Design the pan that catches the ash under a charcoal fire and slides out to be emptied.

Height zero is the floor it slides on; lengths count from the stove's vertical axis. It runs in a tunnel 100 mm wide and 40 mm high, closed 88 mm behind the axis. Ash falls through a 90 mm hole in the tunnel's roof, centred on the axis. While cooking, the pan is pulled out by up to 25 mm to let air in over it, and must still catch all the ash.

Its front is fixed to a separate drawer face, whose hollow back is curved to radius 123.6 mm about the axis when shut. The face has holes for 4 mm fasteners at ±16°, 7.5 mm up, and in the middle at 15 and 27 mm. A pull of up to 100 N comes through the middle two. Embers and wet ash are normal. We make 50,000 a year.

Wet ash corrodes, and joints would leak it, so the tray is drawn in one piece from 1 mm 304.

It is 98 mm wide and 39 mm high, which leaves 1 mm at each side and under the roof. That is enough to slide, and little enough that the roof holds its back down when it is pulled out.

The back ends 85 mm behind the axis, 3 mm short of the tunnel's end. Its inner face is then 39 mm beyond the ash hole, so the tray lies under the whole hole through all 25 mm of the cooking range.

The front is curved to 123.6 mm and fits the hollow of the face. The two blind rivets in the middle share the pull, 50 N each. All four 4.1 mm holes are pierced after drawing, so they stay round.

The upright corners have a 12 mm radius and the base edge 4 mm, which lets the pan be drawn to its depth.

CAD program (OpenSCAD, mm):

```openscad
// Tray.

$fn = 96;

SHEET = 1;
RIVET_HOLE = 4.1; // for ISO 15983 blind rivets of 4 mm, in the sheet on which the tail is upset
SHELL_R = 121;
FRAME_R = SHELL_R + SHEET;
FACE_R = FRAME_R + 0.1; // room for the frame's paint
PANEL_H = 1.5;
PANEL_R = FACE_R + PANEL_H;
TRAY_RIVET_AT = 16;
TRAY_RIVET_Z = 7.5;
TRAY_W = 98;
TRAY_H = 39;
TRAY_BACK = 85;
TRAY_CORNER = 12;
TRAY_BEND = 4;
PIVOT_Z = 21;
PIVOT_RIVETS = [-6, 6];
FACE_RIVETS = [
    [-TRAY_RIVET_AT, TRAY_RIVET_Z],
    [TRAY_RIVET_AT, TRAY_RIVET_Z],
    for (z = PIVOT_RIVETS) [0, PIVOT_Z + z]
];

eps = 0.01;

// The tray's outline from above, moved inwards by inset.
module tray_outline(inset) {
    x = TRAY_W / 2 - TRAY_CORNER;
    r = PANEL_R - inset;
    back = TRAY_BACK - TRAY_CORNER;
    front = -sqrt(pow(PANEL_R - TRAY_CORNER, 2) - pow(x, 2));
    arc = atan2(x, -front); // where the front meets the corners
    steps = 36;

    hull() {
        for (side = [-1, 1], y = [front, back])
            translate([side * x, y])
                circle(r = TRAY_CORNER - inset);
        polygon([
            for (i = [0 : steps])
                let (a = arc * (2 * i / steps - 1))
                [r * sin(a), -r * cos(a)]
        ]);
    }
}

// All that lies inside the tray's outer face, or inside its inner face.
module tray_form(inset, height) {
    bend = TRAY_BEND - inset;

    hull() {
        // bend around the floor
        for (a = [0 : 5 : 85])
            translate([0, 0, inset + bend * (1 - cos(a))])
                linear_extrude(height = eps)
                    tray_outline(inset + bend * (1 - sin(a)));
        // upright walls
        translate([0, 0, inset + bend])
            linear_extrude(height = height - inset - bend)
                tray_outline(inset);
    }
}

module rivet_hole(angle, z) {
    rotate([0, 0, angle])
        translate([0, -PANEL_R - eps, z])
            rotate([-90, 0, 0])
                cylinder(d = RIVET_HOLE, h = 3 + eps);
}

module tray() {
    difference() {
        tray_form(0, TRAY_H);
        tray_form(SHEET, TRAY_H + eps);
        for (rivet = FACE_RIVETS)
            rivet_hole(rivet[0], rivet[1]);
    }
}

tray();
```
